Design the pivot on which a pair of track rollers rocks under a small tracked machine. All positions are measured along the pivot from the track's middle.

1. It turns in two dry-lined flanged bushes of 25 mm bore. Their bodies reach from 43 to 53 mm on each side, and their flanges end at 54.5 mm.
2. Outside the bushes, a rocker plate 8 mm thick with a 16.3 mm hole sits on each end. Both plates must be clamped firmly to the pivot and swing with it, 0.5 mm clear of the bush flanges.
3. The rollers push up with 1.7 kN in all, shared by the two plates.
4. The motion is 10 degrees each way, all day, in mud and water.
5. The plates must come off with ordinary spanners.
6. 600 are needed a year.

The pin has to do two things at once: run freely in the bushes and clamp the plates hard. A shoulder at each end separates the two. The middle is 24.92 mm in diameter, 0.08 under the bushes' bore, and 110 mm long. The plates therefore seat on shoulders at 55 mm, and the nuts can be tightened fully without pinching the flanges.

Beyond each shoulder comes 34 mm of M16 thread. Plate, washer and lock nut use 8 + 3 + 19.6 = 30.6 mm, so the thread stands just proud of the nut. Overall length is 178 mm.

Each end carries 850 N. At the shoulder, with 4 mm to the plate's middle, the thread's 13.5 mm core sees about 14 N/mm² in bending. C45 bar is ample. The pin is turned and threaded.

Zinc plating all over fails point 4. It is soft and rubs off in the dry bushes; the bare steel then rusts and wears away their lining. The middle is therefore ground to 24.87 mm, hard chromed 0.025 mm thick and polished, which makes it 24.92 mm over the chrome. The threads are masked from the chrome and waxed afterwards. Nothing seals the bushes, so mud still gets in and they remain wearing parts.

CAD program (CadQuery, mm):

```python
"""Bogie pin."""

import cadquery as cq

LEAD_IN = 0.6
BEAM_GAP = 94
BEAM_T = 6
BEAM_OUT = BEAM_GAP / 2 + BEAM_T
AXLE_THREAD = 16
BOGIE_PIN_D = 25
BUSH_FLANGE = 1.5
WELD_PLAY = 0.5  # at each side of what moves in a weldment
ROCKER_IN, ROCKER_T = BEAM_OUT + BUSH_FLANGE + WELD_PLAY, 8

shoulder = ROCKER_IN
clamped = ROCKER_IN + ROCKER_T
seat_d = BOGIE_PIN_D - 0.08  # over the hard chrome

end, tip, seat = clamped + 26, AXLE_THREAD / 2, seat_d / 2
half = [(0, end), (tip - 1.5, end), (tip, end - 1.5), (tip, shoulder), (seat - LEAD_IN, shoulder), (seat, shoulder - LEAD_IN)]
axle = (
    cq.Workplane("XZ")
    .polyline(half + [(r, -z) for r, z in half[::-1]])
    .close()
    .revolve(360, (0, 0, 0), (0, 1, 0))
)

result = axle
```
